- Grips glass or metal sheet on a vacuum lifter; sheet may be dusty, wet or oiled. Only clean, dry sheet is carried upright or tilted; dusty, wet or oiled sheet is carried flat only.
- Share of the load: 613 N, along the sheet when it is upright, straight off it when it is flat, and partly both in between. It must hold twice that at -60 kPa, with a friction of 0.5 on clean, dry sheet.
- Behind it lies a steel plate, 160 mm in diameter. Inside it lies a metal disc, 150 mm in diameter and 12 mm thick. The two clamp the cup between them, 6 mm apart.
- Four screws with 8 mm shoulders pass through on a 130 mm circle, evenly spaced, 45° from the ports.
- Air passes at two opposite ports, 57 mm from the axis. Air must not leak past ports, screws or plate.
- The disc must not touch the sheet.
- 1,800 a year, replaced as a wear part.

The load is hardest to hold about 27° from upright, where it slides and pulls at once. Twice 613 N then needs 1,226 x (0.894 / 0.5 + 0.447) = 2,741 N of suction. At -60 kPa that is a circle of 241 mm. I make the cup 250 mm, sealing on 242 mm, which gives 2,760 N.

It is compression moulded in NBR, which stands oil. The mould parts at the lip's outer edge, and its core forms the recess and holes.

The thin lip gives 6 mm; then an inner ring lands on the sheet and keeps the disc 14 mm away. Eight grooves across that ring let the vacuum reach the space under the lip.

The clamped web is 6 mm thick. Beads 1.2 mm high round each port and near the disc's rim are pressed flat, a squeeze of 1.2 / 7.2 = 17%. The screw holes are moulded at 7.2 mm and stretch over the 8 mm shoulders, so they seal without washers.

The model, in CadQuery:

```python
"""Suction cup."""

import math
import cadquery as cq

CUP_D = 250
CUP_H = 38
CUP_WEB = 6
CUP_SHOULDER_R, CUP_SHOULDER_Z, CUP_STEP = 103, 29, 2  # the step where the cup's back ends and its skirt begins
BACK_D = 160
DISC_D = 150
CUP_SCREW_R = 65
CUP_PORT_R = 57
CUP_PORT_HOLE = 8.5
BEAD, PORT_BEAD_R, RIM_BEAD_R = 1.2, 7, 73.5
SHOULDER_SEAL = 7.2


def on_circle(radius, count, start):
    return [(radius * math.cos(a), radius * math.sin(a)) for a in (math.radians(start + 360 * k / count) for k in range(count))]


CUP_SCREWS = on_circle(CUP_SCREW_R, 4, 45)
CUP_PORTS = on_circle(CUP_PORT_R, 2, 0)


def bead(radius):
    """A sealing bead as moulded, before the back plate flattens it."""
    return (
        cq.Workplane("XZ")
        .polyline([(radius - BEAD, 0), (radius + BEAD, 0), (radius + BEAD / 2, BEAD), (radius - BEAD / 2, BEAD)])
        .close()
        .revolve(360, (0, 0), (0, 1))
    )


# The lip seals on the sheet and gives 6 mm
rim, recess, floor = CUP_D / 2, DISC_D / 2 + 0.5, CUP_H - CUP_WEB
shoulder, skirt = (CUP_SHOULDER_R, CUP_SHOULDER_Z), (CUP_SHOULDER_R + 1, CUP_SHOULDER_Z - CUP_STEP)
cup = (
    cq.Workplane("XZ")
    .moveTo(rim, 3)
    .lineTo(rim, 0)
    .lineTo(rim - 4, 0)
    .threePointArc((rim - 14, 11), (rim - 29, 18))
    .lineTo(recess + 15, 6)
    .lineTo(recess + 2, 6)
    .lineTo(recess, floor)
    .lineTo(0, floor)
    .lineTo(0, CUP_H)
    .lineTo(BACK_D / 2 + 2, CUP_H)
    .threePointArc((rim - 32, 35), shoulder)
    .lineTo(*skirt)
    .threePointArc((rim - 10, 17), (rim, 3))
    .close()
    .revolve(360, (0, 0), (0, 1))
)
cup = cup.cut(cq.Workplane("XY").polarArray(recess + 9, 22.5, 360, 8).rect(22, 5).extrude(9))

back = cq.Workplane("XY", origin=(0, 0, CUP_H))
cup = cup.cut(back.pushPoints(CUP_SCREWS).circle(SHOULDER_SEAL / 2).extrude(-CUP_WEB))
cup = cup.cut(back.pushPoints(CUP_PORTS).circle(CUP_PORT_HOLE / 2).extrude(-CUP_WEB))
for x, y in CUP_PORTS:
    cup = cup.union(bead(PORT_BEAD_R).translate((x, y, CUP_H)))
cup = cup.union(bead(RIM_BEAD_R).translate((0, 0, CUP_H)))

result = cup
```
